Each rear arm of a spraying drone carries a positioning antenna on top and a radio whip underneath, directly opposite each other. This part holds one antenna to the arm.

- The arm is a round aluminium tube, 40 mm outside with a 0.8 mm wall. Its axis is the datum.
- The antenna has an M10 x 1 stud, 7 mm long, and a round base of 22 to 23 mm. The base must sit square to the arm, 28 mm from its axis.
- The antenna's thin cable leaves through the stud and enters the tube by a 6 mm hole straight below, through a nylon bush that stands 1 mm above the tube's surface.
- The longer antenna is 141 mm. A knock of 20 N at its tip must not turn it round the arm.
- Rotor vibration, spray and washing.
- Needed: 1,200 a year.

With one antenna above and one below, two identical halves can clamp the tube between them, so a single piece serves both places.

Each half is milled from 6061-T6 plate, 22 mm long. A 22 mm square boss rises to the antenna's seat at 28 mm and leaves 8 mm of M10 x 1 thread above the tube, which the 7 mm stud and the bush's 1 mm fill with nothing to spare. A stud or bush that is slightly long would hold the antenna off its seat, so the bush must be set 0.5 mm deeper in the tube, which leaves 0.5 mm of clearance under the stud. The threaded hole goes right through, so the cable drops straight into the arm. Elsewhere the wall is 2 mm.

Ears at 27.5 mm on both sides take M3 screws. The halves stop 0.5 mm short of the middle, and that 1 mm gap lets them grip before they meet.

A 20 N knock at 169 mm makes 3.4 N m, or 170 N at the tube's surface. Two screws at 0.5 kN each give about 300 N of friction, at a coefficient of 0.15. They must not be pulled much harder: each stands 6.5 mm outside the middle of the 2 mm wall and bends it with 3.3 N m, which makes 220 MPa, and 6061-T6 yields at about 275 MPa. So each screw gets 0.3 N m, on top of what a lock nut takes to turn.

The model, in OpenSCAD:

```openscad
// Mast clamp. Half a collar on the arm: the tube runs along z, the antenna's seat faces +y.

$fn = 96;

CLEAR_3 = 3.4;
BLEND = 3.2;
TUBE_D = 40;
MAST_W = 22;
MAST_SEAT = 28;
MAST_WALL = 2;
MAST_EAR_Y = 27.5;
MAST_EAR_H = 5;
MAST_GAP = 0.5;
SIDES = [-1, 1];
eps = 0.01;

// A plain hole along +z, open at its start.
module bore(d, depth) {
    translate([0, 0, -eps])
        cylinder(d = d, h = depth + eps);
}

module mast_clamp_outline() {
    outside = TUBE_D / 2 + MAST_WALL;
    length = 2 * MAST_EAR_Y + 9;
    difference() {
        // Blend the inner corners where the seat and the ears meet the collar.
        offset(r = -BLEND) offset(delta = BLEND) {
            circle(outside);
            square([MAST_W, 2 * MAST_SEAT], center = true);
            square([length, 2 * MAST_EAR_H], center = true);
        }
        circle(d = TUBE_D);
        // Keep the half above the gap.
        translate([-length / 2 - 1, -MAST_SEAT - 1])
            square([length + 2, MAST_SEAT + 1 + MAST_GAP]);
    }
}

difference() {
    linear_extrude(MAST_W, center = true)
        mast_clamp_outline();
    translate([0, MAST_SEAT, 0])
        rotate([90, 0, 0])
            bore(10, 12);  // M10 x 1
    for (s = SIDES)
        translate([s * MAST_EAR_Y, 0, 0])
            rotate([-90, 0, 0])
                bore(CLEAR_3, MAST_EAR_H + eps);
}
```
